Design the inner end fitting of a drone's folding arm, 6,000 a year. Datum: the arm's axis, x outward from the joint plane.

- A 30 mm tube is bonded in from x = 4, clocked by a 3 mm dowel at x = 40 on its left side.
- A 6 mm hinge pin lies in the joint plane, leaning 40 degrees (left end up, looking outward), 27 below the axis measured square to the pin. The fork on it is 19.2 wide, centred 10 down the pin from its nearest point to the axis. A friction washer, 15 x 1.5, is bonded to each side of your part; over both it must measure 19.18.
- A stop bolt bears at x = 0, 13.5 above the axis, with 745 N.
- A 7 mm wide latch hooks over a lip 27 above the axis, 4 thick.
- An 8 mm cable passes in an 18 mm grommet, 2.5 below the axis, made for a 4 mm wall.
- Covers screw on with M3 at x = 57, seated 20 above and below.
- Folded 90 degrees, the arm stops on a ledge 7.5 above the pin, starting 8.2 inboard.

Thrust is 88 N upward at x = 412.

Tube socket, hinge and latch lip all have to keep their places to one another, so I make them one piece, die-cast in A380 along the arm.

A 4 mm flange closes the inner end. It takes the stop bolt, holds the grommet and grows upward into the latch lip. Behind it a barrel holds the tube over 60 mm, with the bore machined to 30.1 for a thin, even glue line. The barrel tapers from 36 mm for draft and still has about 2.1 mm of wall just behind the chamfer at its mouth.

Two keels run from the pin out under the barrel, to about x = 49, and spread the hinge load along it. Their outer faces are spot-faced 16 mm apart, which leaves 0.09 mm of glue under each washer to take up scatter. A strut and a heel join the keels on either side of the pin, so clamping it can't squeeze them together. The heel is 13 mm wide and is also the stop at 90 degrees.

The model, in FreeCAD:

```python
"""Arm root."""

import FreeCAD as App
import Part
from FreeCAD import Vector
from math import radians, sin, tan

FOLD_SKEW = 40
PIN_D, PIN_Y, PIN_Z, KNUCKLE_R = 6, -10, -27, 7.5  # the pin's place is measured along and square to the pin
KEEL_L = 48
KEEL_HALF = 8
KEEL_IN = 3.5
HEEL = 11
HEEL_HALF = 6.5
FACE_STOCK = 0.5
DRAG_D = 15
FLANGE_T = 4
FLANGE_LOW = -18.5
CATCH_Z = 27
HARNESS_Z = -2.5
HARNESS_HOLE = 18
SOCKET_BORE = 30.1
ROOT_L = 64
TUBE_PIN_XS = (40, 370)
TUBE_PIN_D = 3
COVER_SCREW_XS, COVER_SEAT_Z = (57, 353), 20  # the screws end outside the tube


def slope(angle):
    return tan(radians(angle))


def rod(d, a, b, draft=0):
    """A round bar from a to b, d across at a, that narrows by its draft."""
    a, b = Vector(*a), Vector(*b)
    length = (b - a).Length
    if draft:
        return Part.makeCone(d / 2, d / 2 - length * slope(draft), length, a, b - a)
    return Part.makeCylinder(d / 2, length, a, b - a)


def outline(points, z=0):
    """A closed wire through (u, v) corners; a third number rounds that corner."""
    corners = [Vector(p[0], p[1], z) for p in points]
    starts, ends, arcs = [], [], []
    for i, (p, corner) in enumerate(zip(points, corners)):
        radius = p[2] if len(p) > 2 else 0
        if radius > 0:
            back = (corners[i - 1] - corner).normalize()
            ahead = (corners[(i + 1) % len(corners)] - corner).normalize()
            half = back.getAngle(ahead) / 2
            start = corner + back * (radius / tan(half))
            end = corner + ahead * (radius / tan(half))
            top = corner + (back + ahead).normalize() * (radius / sin(half) - radius)
            arcs.append(Part.Arc(start, top, end).toShape())
        else:
            start = end = corner
            arcs.append(None)
        starts.append(start)
        ends.append(end)
    edges = []
    for i, arc in enumerate(arcs):
        edges.append(Part.LineSegment(ends[i - 1], starts[i]).toShape())
        if arc:
            edges.append(arc)
    return Part.Wire(edges)


def block(x0, x1, y0, y1, z0, z1, r=0, draft=0):
    """A block of that plan at z0 that narrows toward z1 by its draft."""
    def ring(z, e):
        corners = [(x0 + e, y0 + e), (x1 - e, y0 + e), (x1 - e, y1 - e), (x0 + e, y1 - e)]
        return outline([(*c, max(r - e, 0.2) if r else 0) for c in corners], z)
    if not draft:
        return Part.Face(ring(z0, 0)).extrude(Vector(0, 0, z1 - z0))
    return Part.makeLoft([ring(z0, 0), ring(z1, abs(z1 - z0) * slope(draft))], True, True)


def across(side, half):
    """A prism of that (x, z) side view, half to each side of y = 0."""
    prism = Part.Face(outline(side, -half)).extrude(Vector(0, 0, 2 * half))
    return prism.rotated(Vector(0, 0, 0), Vector(1, 0, 0), 90)


def placed(placement, shape):
    return shape.transformed(placement.toMatrix())


KNUCKLE = (App.Placement(Vector(0, 0, 0), App.Rotation(Vector(1, 0, 0), FOLD_SKEW))
           * App.Placement(Vector(0, PIN_Y, PIN_Z), App.Rotation()))  # in the arm; y runs along the fold pin
ALONG_X = App.Placement(Vector(0, 0, 0), App.Rotation(Vector(0, 1, 0), 90)
                        * App.Rotation(Vector(0, 0, 1), 90))  # lays z along the arm and y upward


def knuckle_leaf(side, plan):
    """A lug or keel of the knuckle, from its side view and its plan."""
    return across(side, 20).common(Part.Face(outline(plan, -30)).extrude(Vector(0, 0, 60)))


r, middle, face = KNUCKLE_R, FLANGE_T / 2, KEEL_HALF + FACE_STOCK
fall = (COVER_SCREW_XS[0] + 4.7 - FLANGE_T) * slope(0.75)
keel = [(-r, 0.1 - r, r - 0.4), (middle, -r - 0.2), (KEEL_L, 3, 4), (KEEL_L + 1, 24.3), (0.5, 25), (0.5, r + 0.2), (-r, r - 0.2, r - 0.5)]
plan = [(-10, face - 0.25), (middle, face), (52, face - 0.8), (52, KEEL_IN + 0.7), (middle, KEEL_IN), (-10, KEEL_IN + 0.4)]

root = placed(ALONG_X, block(-19, 19, FLANGE_LOW, 19.5, 0, FLANGE_T, 4))
root = root.cut(placed(KNUCKLE, block(-1, FLANGE_T + 1, -30, 30, -20, r + 1)))  # clears the lugs
root = root.fuse(rod(36, (1, 0, 0), (ROOT_L, 0, 0), 0.75)).removeSplitter()
root = root.fuse(placed(ALONG_X, block(-4, 4, 10, CATCH_Z, 0, FLANGE_T, 1))).removeSplitter()  # the latch hooks behind this lip
root = root.cut(across([(-0.5, CATCH_Z - 1.5), (1.5, CATCH_Z + 0.5), (-0.5, CATCH_Z + 0.5)], 5))  # its lead-in
root = root.fuse(placed(ALONG_X, block(-5.3, 5.3, -COVER_SEAT_Z - fall + 0.1, COVER_SEAT_Z + fall - 0.1, middle, ROOT_L, 1.5, 0.75))).removeSplitter()
root = root.fuse([placed(KNUCKLE, knuckle_leaf(keel, [(x, s * y) for x, y in plan])) for s in (-1, 1)]).removeSplitter()
root = root.fuse(placed(KNUCKLE, block(0, FLANGE_T, -KEEL_IN - 1, KEEL_IN + 1, PIN_D / 2 + 0.8, r + 2))).removeSplitter()  # this strut and the heel bear the pin's clamp
root = root.fuse([placed(KNUCKLE * ALONG_X, block(-HEEL_HALF, HEEL_HALF, -HEEL, -PIN_D, middle, x, draft=1.5)) for x in (-r, FLANGE_T + 2)]).removeSplitter()
root = root.cut([rod(HARNESS_HOLE, (middle, 0, HARNESS_Z), (x, 0, HARNESS_Z), -4) for x in (-1, FLANGE_T + 1)])
root = root.cut([rod(SOCKET_BORE, (FLANGE_T, 0, 0), (ROOT_L, 0, 0)), rod(SOCKET_BORE + 1, (ROOT_L, 0, 0), (ROOT_L - 1, 0, 0), 45)])
root = root.cut([placed(KNUCKLE, rod(DRAG_D + 0.5, (0, s * KEEL_HALF, 0), (0, s * 12, 0))) for s in (-1, 1)])  # spot faces
root = root.cut([
    placed(KNUCKLE, rod(PIN_D, (0, -20, 0), (0, 20, 0))),
    rod(3, (COVER_SCREW_XS[0], 0, -22), (COVER_SCREW_XS[0], 0, 22)),
    rod(TUBE_PIN_D - 0.03, (TUBE_PIN_XS[0], 0, 0), (TUBE_PIN_XS[0], 20, 0)),
])

result = root.removeSplitter()
Part.show(result)
```
